A robot's head is two ABS shells, 2.5 mm thick, that meet in a seam across the crown, with a gap of 1 mm. The front shell stays on. The rear one comes off for service, and its top edge needs something to be screwed to.

Put the datum on the seam, at the middle of the crown's inside, y to the rear. The inside is flat there for about 36 mm to either side and 22 mm forward and back. The rear shell has one screw hole at y = 11, and a 4.2 × 13 tapping screw comes down through it. Nothing may show on the front shell. Below, 50 mm are free.

Someone may tug at the seam with 50 N. The number is 37 a year.

A small block that bridges the seam is enough: fixed to the front shell, screwed to the rear one. I bond it, since a screw would show. ABS on ABS bonds well, so the tab is milled from ABS sheet and then drilled. A laser would melt and char a sheet this thick, and draw hydrogen cyanide from it.

It is 30 × 36 mm with rounded corners, and lies within the flat patch. Half of its length sits under each shell. The front half gives about 510 mm² of bond, so 50 N make only 0.1 MPa on average. The screw pulls 20 mm behind the middle of the bond, though, and pries at its front end with about 0.6 MPa. That is still little for bonded ABS.

The screw reaches 13 − 2.5 = 10.5 mm below the rear shell. A 10 mm sheet uses all of its thread but the tip. The 3.4 mm pilot hole goes right through at y = 11, so chips fall out and the screw cannot bottom.

The part in build123d (millimetres):

```python
"""Crown tab. z = 0 is its underside, 10 mm below the datum on the crown's inside."""

from build123d import *

UP = (0, 0, 1)
CROWN_BOLT = (0, 11)
BASE_ALIGN = (Align.CENTER, Align.CENTER, Align.MIN)
CUT = Mode.SUBTRACT


def rods(d, spots, way, length, mode=Mode.ADD):
    with Locations(*[Plane(spot, z_dir=way) for spot in spots]):
        Cylinder(d / 2, length, align=BASE_ALIGN, mode=mode)


def holes(d, spots, way, depth):
    rods(d, spots, way, depth, CUT)


def windows(size, spots=((0, 0),), plane=Plane.XY):
    """Rounded rectangles (width, height, corner) as a sketch."""
    with BuildSketch(plane) as sketch:
        with Locations(*spots):
            RectangleRounded(*size)
    return sketch.sketch


with BuildPart() as tab:
    extrude(windows((30, 36, 6)), 10)
    holes(3.4, [(*CROWN_BOLT, 0)], UP, 10)

result = tab.part
```
